This part brings a servo's torque out to its arm: 2.99 N·m at stall, with a 125 N side pull at z 19.6, over ±90° at 300°/s. From the case's joint plane, z up, it runs in two 6×10×2.5 mm bearings at z −2.3 to 0.2 and 11.3 to 13.8, which must slip on and off by hand, and is driven by a 12-tooth pinion, module 0.4, 20°, shift +0.5, 11 mm away, with full teeth from z 4.3 to 8.5; a 5×0.7 mm O-ring seals it in a 6.25 mm bore at z 14.3 to 15, above which arms need a standard 25-tooth, 5.9 mm spline up to z 19.6 and an M3 thread. Wheels on the pinion's axis, 15.25 mm wide at z 0.7 to 1.7 and 14.8 mm at z 8.5 to 11, must pass, a sensor holder's 2.96×2.5 mm stem enters below, shoulder at z −2.4; 4,000 are made yearly.

I make wheel, shaft and spline in one piece, so no joint has to carry 2.99 N·m. The material is stainless 420: turned from both ends, hobbed on the wheel and shaped on the spline, hardened on teeth, neck and spline, with both journals ground in one holding.

- **Wheel:** the centres leave 43 teeth at module 0.4, 4 mm wide and 17.6 mm outside. Tooth load is 2,990 / 8.6 = 348 N.
- **Shaft:** journals of 5.995 mm let the bearings slip on, and the 5.9 mm spline passes through them. The neck is 6.4 mm, enough to shoulder the inner rings, and clears the lower passing wheel by 0.17 mm. Fillets of 0.6 mm join it to the toothed wheel.
- **Groove:** 5.1 mm in diameter and 0.8 mm wide, it squeezes the O-ring 18% and gives the spline's shaping cutter its run-out, where even an 8 mm hob would need 1.8 mm and notch the upper journal. Over the M3 hole it is the weakest section, at about 130 MPa in torsion.
- **Lower end:** a 3 mm hole, 3.4 mm deep, takes the stem.

The part in build123d (millimetres):

```python
"""Output gear."""

import math
from build123d import *

LEAD_IN = 0.3
CEILING_Z = 11.3
COARSE_THINNING = 0.008
OUTPUT_WHEEL = (0.4, 43, -0.5, 17.6, COARSE_THINNING)
PRESSURE_ANGLE = 20
SPLINE, SPLINE_ANGLE = (0.23, 25, 0, 5.9, 0.02), 30  # standard 25T servo spline
BEARING_BORE = 6
BEARING_W = 2.5
LOWER_BEARING_Z = -2.3
JOURNAL_D = BEARING_BORE - 0.005  # g5: both bearings slip on and off, so that the gears are changed by hand
SHAFT_Z, NECK_D, NECK_R = -2.4, 6.4, 0.6
OUTPUT_WHEEL_Z, OUTPUT_WHEEL_T, OUTPUT_WHEEL_CHAMFER = 4.2, 4, 0.2
SPLINE_Z, SPLINE_TOP, SPLINE_CHAMFER = 14.95, 19.6, 0.5
GLAND_D = 5.1
GLAND_W = 0.8
GLAND_Z = SPLINE_Z - GLAND_W
CENTRE_THREAD_D, CENTRE_THREAD_H, CENTRE_CORE_D, CENTRE_CORE_H = 3, 6, 2.5, 7.2  # M3 for the arm's screw
STEM_D = 3
STEM_HOLE_H = 3.4
UP = (Align.CENTER, Align.CENTER, Align.MIN)
DOWN = (Align.CENTER, Align.CENTER, Align.MAX)


def polar(r, angle):
    return r * math.cos(angle), r * math.sin(angle)


def root_d(gear):
    module, teeth, shift = gear[:3]
    return module * (teeth + 2 * shift - 2.5)


def flank(gear, outside=None, angle=PRESSURE_ANGLE):
    """Radius and half the tooth's angle at the root, and at the start, middle and end of the involute."""
    module, teeth, shift, tip_d, thinning = gear
    alpha, pitch_r = math.radians(angle), module * teeth / 2
    base_r, tip_r, root_r = pitch_r * math.cos(alpha), (outside or tip_d) / 2, root_d(gear) / 2
    at_base = (module * (math.pi / 2 + 2 * shift * math.tan(alpha)) - thinning) / (2 * pitch_r) + math.tan(alpha) - alpha
    start_r = max(base_r, root_r + 0.1 * module)
    rolls = [(r, math.acos(base_r / r)) for r in (start_r, (start_r + tip_r) / 2, tip_r)]
    points = [(r, at_base - math.tan(a) + a) for r, a in rolls]
    return [(root_r, points[0][1] + (start_r - root_r) / (3 * root_r)), *points]


def toothed(gear, z=0, outside=None, angle=PRESSURE_ANGLE):
    """A gear's outline at height z, with a tooth on +x."""
    side, pitch = flank(gear, outside, angle), 2 * math.pi / gear[1]
    rise, fall = [polar(r, -half) for r, half in side], [polar(r, half) for r, half in side]
    with BuildLine() as tooth:
        Line(*rise[:2])
        ThreePointArc(*rise[1:])
        RadiusArc(rise[3], fall[3], -side[3][0])
        ThreePointArc(*fall[:0:-1])
        Line(fall[1], fall[0])
        RadiusArc(fall[0], polar(side[0][0], pitch - side[0][1]), -side[0][0])
    with BuildSketch(Plane.XY.offset(z)) as outline:
        make_face([edge.rotate(Axis.Z, k * 360 / gear[1]) for k in range(gear[1]) for edge in tooth.edges()])
    return outline.sketch


def turned(points):
    """A half section (radius, z), to be revolved about z."""
    with BuildSketch(Plane.XZ) as section:
        Polygon(*points, align=None)
    return section.sketch


def output_profile():
    """The output gear's blank as (radius, z), from its lower end to its top."""
    journal, neck, wheel, spline = JOURNAL_D / 2, NECK_D / 2, OUTPUT_WHEEL[3] / 2, SPLINE[3] / 2
    low, high, edge = OUTPUT_WHEEL_Z, OUTPUT_WHEEL_Z + OUTPUT_WHEEL_T, OUTPUT_WHEEL_CHAMFER
    shoulder = LOWER_BEARING_Z + BEARING_W
    return [(journal - LEAD_IN, SHAFT_Z), (journal, SHAFT_Z + LEAD_IN), (journal, shoulder), (neck, shoulder), (neck, low),
            (wheel - edge, low), (wheel, low + edge), (wheel, high - edge), (wheel - edge, high),
            (neck, high), (neck, CEILING_Z), (journal, CEILING_Z), (journal, GLAND_Z),
            (spline, SPLINE_Z), (spline, SPLINE_TOP - SPLINE_CHAMFER), (spline - SPLINE_CHAMFER, SPLINE_TOP)]


def tooth_gaps(gear, z, **form):
    with BuildSketch(Plane.XY.offset(z)) as gaps:
        Circle(gear[3])
        add(toothed(gear, **form), mode=Mode.SUBTRACT)
    return gaps.sketch


with BuildPart() as gear:
    revolve(turned([(0, SHAFT_Z), *output_profile(), (0, SPLINE_TOP)]), Axis.Z)
    necks = gear.edges().filter_by(GeomType.CIRCLE).filter_by(lambda e: abs(e.radius - NECK_D / 2) < 0.01)
    fillet(necks.sort_by(Axis.Z)[1:3], NECK_R)
    extrude(tooth_gaps(OUTPUT_WHEEL, OUTPUT_WHEEL_Z, outside=OUTPUT_WHEEL[3] + LEAD_IN), OUTPUT_WHEEL_T, mode=Mode.SUBTRACT)
    extrude(tooth_gaps(SPLINE, SPLINE_Z, outside=JOURNAL_D, angle=SPLINE_ANGLE), SPLINE_TOP - SPLINE_Z, mode=Mode.SUBTRACT)
    with BuildSketch(Plane.XY.offset(GLAND_Z)):
        Circle(NECK_D / 2)
        Circle(GLAND_D / 2, mode=Mode.SUBTRACT)
    extrude(amount=GLAND_W, mode=Mode.SUBTRACT)
    with Locations((0, 0, SPLINE_TOP)):
        Cylinder(CENTRE_THREAD_D / 2, CENTRE_THREAD_H, align=DOWN, mode=Mode.SUBTRACT)
        Cylinder(CENTRE_CORE_D / 2, CENTRE_CORE_H, align=DOWN, mode=Mode.SUBTRACT)
        Cone(CENTRE_THREAD_D / 2, CENTRE_THREAD_D / 2 + LEAD_IN / 2, LEAD_IN / 2, align=DOWN, mode=Mode.SUBTRACT)
    with Locations((0, 0, SHAFT_Z)):
        Cylinder(STEM_D / 2, STEM_HOLE_H, align=UP, mode=Mode.SUBTRACT)
        Cone(STEM_D / 2 + LEAD_IN, STEM_D / 2, LEAD_IN, align=UP, mode=Mode.SUBTRACT)

result = gear.part
```
